On the front wall of a pool cleaner's foot, one part must hold a ballast bar and the lower end of a bumper strap. Take the wall and the line through its two screw bosses as datum. The bosses stand 50 mm apart and 10.6 mm proud, for 3.5 x 22 mm tapping screws with 6.6 mm heads. The bar is 60 x 12 x 10 mm with 4 mm holes on the same centres. The strap, 16 x 4.4 mm with barbed prongs 30.6 mm from its stop, enters level from the front, 13.5 mm above the line and 56 mm ahead of the wall. A duct about 30 mm wide leans over the middle, leaving the wall 5 mm above the line and reaching 17 mm ahead at 17 mm up. A plate overhangs the wall by up to 18 mm, 10.6 mm above the line at the wall and sweeping up forward. Expect 40 N from the strap, chlorinated water and 30,000 a year.

Two jobs on two screws suggest a box that clamps the bar against the bosses. It is an ABS moulding, 68 x 17.6 x 28 mm with 2.4 mm walls, open toward the foot. Its room is 20.6 mm deep, which is the 10.6 mm of boss plus the 10 mm bar, so at exact sizes the box meets the wall just as it meets the bar. A plain floor would leave nothing for tolerances: a bright bar to h11 may be 0.09 mm thin, and with 0.1 mm on each of the two mouldings it could lie 0.29 mm loose. So the room's floor has two pointed crush ribs beside each screw, 0.4 mm high and 6 mm long, which flatten against the bar as the screws are tightened. They stand 3 mm from the screw's axis, under its head and over the boss, and at the loosest they are still pressed by 0.11 mm. Where the sizes fall on the tight side, the box stands a few tenths off the wall instead, and is clamped through the bar. The heads sit in pockets 5 mm deep, out of the way of anything the cleaner meets.

The strap's slot runs through a spout above the box, carried on two gussets. It is 16.4 x 4.8 mm at its inner end, where the barbs catch, and widens toward the mouth with the mould's draft. It is 30.4 mm long, so the strap is guided well before it takes load.

The middle of the box is notched for the duct, and ahead of the notch its roof is lowered, which leaves it 1.7 to 1.9 mm thick over the bar. The box's top stays 8.8 mm above the screw line, under the plate.

The part in FreeCAD (millimetres):

```python
"""Strap support. Z points forward from the foot's front wall, Y upward."""

from math import radians, tan
import FreeCAD as App
import Part
from FreeCAD import Vector

DRAFT = 0.6
PLAY = 0.2
SCREW_CLEAR = 4
FOOT_FRONT = 48
BOX_W, BOX_H, BOX_L, BOX_Z, BOX_WALL = 68, 17.6, 28, 44.5, 2.4
BOX_BEAD, BEAD_YS = 1.2, (-1, 4)
BALLAST_SCREW_X, POCKET_W, POCKET_DEPTH = 25, 11.6, 5
BALLAST_FRONT = FOOT_FRONT + BOX_L - POCKET_DEPTH - BOX_WALL
CRUSH_H, CRUSH_L, CRUSH_AT = 0.4, 6, 3  # crush ribs: height, length, and distance from the screw's axis
SPOUT_END, DUCT_NOTCH = 104, 9
STRAP_W = 16
STRAP_T = 4.4
STRAP_Z = 58
K = tan(radians(DRAFT))


def outline(*points):
    return Part.Face(Part.makePolygon([*points, points[0]]))


def oblong(width, height, corner=0, at=(0, 0), z=0):
    x, y = at
    a, b = width / 2 - corner, height / 2 - corner
    centres = [Vector(x + i * a, y + j * b, z) for i, j in ((1, 1), (-1, 1), (-1, -1), (1, -1))]
    if not corner:
        return Part.makePolygon(centres + centres[:1])
    arcs = [Part.makeCircle(corner, c, Vector(0, 0, 1), 90 * n, 90 * n + 90) for n, c in enumerate(centres)]
    edges = []
    for arc, following in zip(arcs, arcs[1:] + arcs[:1]):
        edges += [arc, Part.makeLine(arc.Vertexes[-1].Point, following.Vertexes[0].Point)]
    return Part.Wire(edges)


def drawn(width, height, length, corner=0, at=(0, 0), z=0, draft=DRAFT):
    """An oblong extruded from height z, with draft; a negative length goes down."""
    inset = abs(length) * tan(radians(draft))
    start = oblong(width, height, corner, at, z)
    end = oblong(width - 2 * inset, height - 2 * inset, corner - inset if corner else 0, at, z + length)
    return Part.makeLoft([start, end], True, True)


SLOT_W, SLOT_T = STRAP_W + 2 * PLAY, STRAP_T + 2 * PLAY
SPOUT_FROM, SPOUT_TO, SPOUT_Y = BOX_L - BOX_WALL, SPOUT_END - FOOT_FRONT, STRAP_Z - BOX_Z
SPOUT_W = SLOT_W + 2 * BOX_WALL + 1


def support_room():
    """The ballast's room and the notch for the duct, open toward the foot."""
    wide, high = BOX_W - 2 * BOX_WALL, BOX_H - 2 * BOX_WALL
    room = drawn(wide, high, BALLAST_FRONT - FOOT_FRONT, 1)
    return room.multiFuse([
        drawn(2 * BALLAST_SCREW_X - POCKET_W - 2 * BOX_WALL, high - 0.6, SPOUT_FROM, 1),
        drawn(SPOUT_W + 2, BOX_H, SPOUT_FROM, at=(0, BOX_H - 0.9)),
        drawn(SPOUT_W - 1, BOX_H, DUCT_NOTCH, at=(0, BOX_H / 2)),
    ]).removeSplitter()


def strap_slot():
    long = SPOUT_TO - SPOUT_FROM
    return drawn(SLOT_W + 2 * long * K, SLOT_T + 2 * long * K, -long, at=(0, SPOUT_Y), z=SPOUT_TO)


high = SLOT_T + 2 * BOX_WALL + 1
part = drawn(BOX_W, BOX_H, BOX_L, 3)
part = part.makeFillet(1, [e for e in part.Edges if e.CenterOfMass.z > BOX_L - 0.01])
added = [drawn(BOX_W + 2 * BOX_BEAD, 2, BOX_L - 4, 0.5, (0, y)) for y in BEAD_YS]

# spout for the strap, on two gussets
added.append(drawn(SPOUT_W, high, SPOUT_TO - SPOUT_FROM, 2, (0, SPOUT_Y), SPOUT_FROM))
gusset = outline(
    Vector(-SPOUT_W, -BOX_H / 2 + 2, SPOUT_FROM),
    Vector(-SPOUT_W, SPOUT_Y - 3.5, SPOUT_FROM),
    Vector(-SPOUT_W, SPOUT_Y - 3.5, SPOUT_TO - 3),
    Vector(-SPOUT_W, SPOUT_Y - high / 2, SPOUT_TO - 3),
    Vector(-SPOUT_W, -BOX_H / 2 + 2, BOX_L),
).extrude(Vector(2 * SPOUT_W, 0, 0))
for way in (-1, 1):
    web = drawn(BOX_WALL, 60, SPOUT_TO - SPOUT_FROM, at=(way * (SLOT_W / 2 + 0.5), 0), z=SPOUT_FROM)
    added += web.common(gusset).Solids
part = part.multiFuse(added).removeSplitter()
part = part.cut(support_room())
part = part.cut(strap_slot())

# pointed ribs on the room's floor, drawn as moulded; the screws flatten them against the bar
floor = BALLAST_FRONT - FOOT_FRONT
ribs = []
for x in [screw + way * CRUSH_AT for screw in (-BALLAST_SCREW_X, BALLAST_SCREW_X) for way in (-1, 1)]:
    rib = outline(
        Vector(x - CRUSH_H - 0.5, -CRUSH_L / 2, floor + 0.5),
        Vector(x, -CRUSH_L / 2, floor - CRUSH_H),
        Vector(x + CRUSH_H + 0.5, -CRUSH_L / 2, floor + 0.5),
    )
    ribs.append(rib.extrude(Vector(0, CRUSH_L, 0)))
part = part.multiFuse(ribs).removeSplitter()

# screw pockets
for x in (-BALLAST_SCREW_X, BALLAST_SCREW_X):
    part = part.cut(drawn(POCKET_W, POCKET_W, -POCKET_DEPTH, 3, (x, 0), BOX_L, 2))
    part = part.cut(Part.makeCylinder(SCREW_CLEAR / 2, BOX_L, Vector(x, 0, 0)))

result = part.removeSplitter()
Part.show(result)
```
